Air spins round a filter element in a clear bowl to throw water out. Below the element, something must hold it in place and keep the swirl off the collected water. Heights are from the element's lower end.

- Element: sintered plastic tube, 28 mm outside, 21 mm bore, pressed up against a holder.
- The holder's post ends inside the element, with an M8 thread from +2.5 to +20.5 mm.
- Bowl: bore 36.8 mm at 0, 36.4 mm at -12.5 mm. It turns about the same axis when fitted, and must not touch.
- Water from the bowl's wall and from the element must get down past the part.
- The bowl's floor is at -63.5 mm. 40 cm³ of water must fit below the part; the drain takes up 3 cm³.
- Hand-tight load only; wet, oily air to 60 °C.
- It comes off at each element change. 60,000 a year.

Water, oil and repeated unscrewing suit acetal, moulded with the M8 thread on it, so no metal stud is needed.

A plate 30.4 mm across closes the element's end, and a low spigot of 20.6 mm centres its bore. The stud is 18.5 mm long: 16 mm lie in the post's thread and 2 mm stay free, so the element is clamped before the stud bottoms.

A skirt 1.2 mm thick hangs 12.5 mm down and widens to 34.4 mm, 1 mm from the bowl. Water on the wall runs through that gap, while the skirt shelters the pool. Six slots, 3 mm wide, begin just outside the element and let its drips through. A fin stands on each side of every slot.

Below the skirt remain 51 mm of bowl, about 48 cm³ after the drain.

The stud is cored to about 4 mm, so its wall stays close to the skirt's. The slots widen upward for draft.

The model, in CadQuery:

```python
"""Baffle. Origin: the face that clamps the element. The skirt hangs clear of the bowl, which turns round it."""

from math import radians, tan
import cadquery as cq

M8 = 8
BODY_END = 28
SPIGOT_Z = -17
SWIRL_H = 4
HOLDER_FLANGE = 4
ELEMENT_BORE = 21
ELEMENT_H = 45
BAFFLE_D, SKIRT_H, SKIRT_T, SLOTS, SLOT_W, BAFFLE_STUD, HEM_GAP = 30.4, 12.5, 1.2, 6, 3, 18.5, 1
GUARD_SHOULDER = 9
GUARD_BORE = 45
CORE_DRAFT = 0.9
BOWL_WALL = 3
BOWL_PLAY = 0.3
HOLDER_Z = SPIGOT_Z - SWIRL_H
BAFFLE_Z = HOLDER_Z - HOLDER_FLANGE - ELEMENT_H
GUARD_Z = GUARD_SHOULDER - BODY_END
HEM_R = GUARD_BORE / 2 - (GUARD_Z - BAFFLE_Z + SKIRT_H) * tan(radians(CORE_DRAFT)) - BOWL_PLAY - BOWL_WALL - HEM_GAP


def section(*corners):
    """A closed outline from corners (radius, height); a third number rounds that corner."""
    points = [corner[:2] for corner in corners]
    outline = cq.Sketch().polygon(points + points[:1])
    for x, y, radius in (corner for corner in corners if len(corner) == 3):
        outline = outline.reset().vertices(cq.selectors.NearestToPointSelector((x, y, 0))).fillet(radius)
    return cq.Workplane("XZ").placeSketch(outline.reset())


def baffle_slot():
    """One slot of the skirt, wider upward for draft."""
    spread = 2 * SKIRT_H * tan(radians(0.6))
    return (
        cq.Workplane("XY", origin=(BAFFLE_D / 2 - 0.9 + 6 / 2, 0, -SKIRT_H))
        .rect(6, SLOT_W)
        .workplane(offset=SKIRT_H)
        .rect(6 + spread, SLOT_W + spread)
        .loft(ruled=True)
    )


top, spigot = BAFFLE_D / 2, ELEMENT_BORE / 2 - 0.2
baffle = section(
    (0, BAFFLE_STUD), (M8 / 2 - 0.7, BAFFLE_STUD), (M8 / 2, BAFFLE_STUD - 0.7), (M8 / 2, 1.5), (spigot - 0.3, 1.5), (spigot, 0), (top, 0),
    (HEM_R, -SKIRT_H), (HEM_R - SKIRT_T, -SKIRT_H), (top - 0.8, -2), (spigot - 1, -2), (spigot - 2, -0.5), (2, -0.5, 0.8),
    (1.8, BAFFLE_STUD - 2, 0.6), (0, BAFFLE_STUD - 2),
).revolve(360, (0, 0, 0), (0, 1, 0))

# the slot leaves a fin of it on each side
pad = (
    cq.Workplane("XY", origin=(0, 0, -1))
    .center(top - 1 + 6 / 2, 0)
    .rect(6, SLOT_W + 2 * SKIRT_T + 0.2)
    .extrude(1 - SKIRT_H, taper=0.6)
    .intersect(
        section((0, 0), (top - 0.5, 0), (HEM_R - 0.5, -SKIRT_H), (0, -SKIRT_H))
        .revolve(360, (0, 0, 0), (0, 1, 0))
    )
)
slot = baffle_slot()

for i in range(SLOTS):
    angle = i * 360 / SLOTS
    baffle = baffle.union(pad.rotate((0, 0, 0), (0, 0, 1), angle))
    baffle = baffle.cut(slot.rotate((0, 0, 0), (0, 0, 1), angle))

result = baffle
```
